The track tensioner of our carrier sits above the side beam and needs supports, one on each side of it. The tensioner's body is a 45 mm square tube lying lengthwise, its axis 42 above the beam's flat steel top.

Measure x forward from the end of a slot in that top. The slot is 56 wide and lies on the centre line. The tensioner's moving fork, 100 wide, comes back as far as x = 137, so the supports must stay between these two. The flat top reaches 59 to each side of the centre line.

The idler pulls with 3.7 kN at the tensioner's height, 91 % of it backward and 41 % downward, at up to x = 325. Mud and water get everywhere. Our shop fabricates in steel by hand, and we use 1,200 supports a year.

Four a machine and plain welding call for a piece that needs one operation. I use 40 x 20 x 3 rectangular tube in S235, sawn to 118 and stood on its narrow side against the tensioner's flank.

At 40 high it reaches almost to the tensioner's axis, so the weld along its top lies on the flat of the square tube's side. The 20 mm width puts its outer face 42.5 from the centre line, well inside the flat of the beam.

The length uses most of the 137 available, because the load tries to tip the tensioner forward. Placed from x = 10 to 128, its middle is 256 behind the idler at most. The downward part then gives 1,520 x 256 = 389 N m. Four walls of 3 x 118 have a section modulus of about 27,800 mm³, so they bear 14 MPa.

The model, in CadQuery:

```python
"""Pedestal. Drawn along z, which points forward on the machine, with y up. The origin is in the middle of the rear end, at x = 10 from the slot and 20 above the beam."""

import cadquery as cq

PEDESTAL_W = 20
PEDESTAL_H = 40
PEDESTAL_WALL = 3
PEDESTAL_L = 118


def tube_radius(wall):
    return 1.5 * wall


def rounded_bar(w, h, radius, length):
    return cq.Workplane("XY").rect(w, h).extrude(length).edges("|Z").fillet(radius)


def box_tube(w, h, wall, length):
    outside = rounded_bar(w, h, tube_radius(wall), length)
    inside = rounded_bar(w - 2 * wall, h - 2 * wall, tube_radius(wall) - wall, length)
    return outside.cut(inside)


w = PEDESTAL_W
h = PEDESTAL_H
wall = PEDESTAL_WALL
length = PEDESTAL_L

result = box_tube(w, h, wall, length)
```
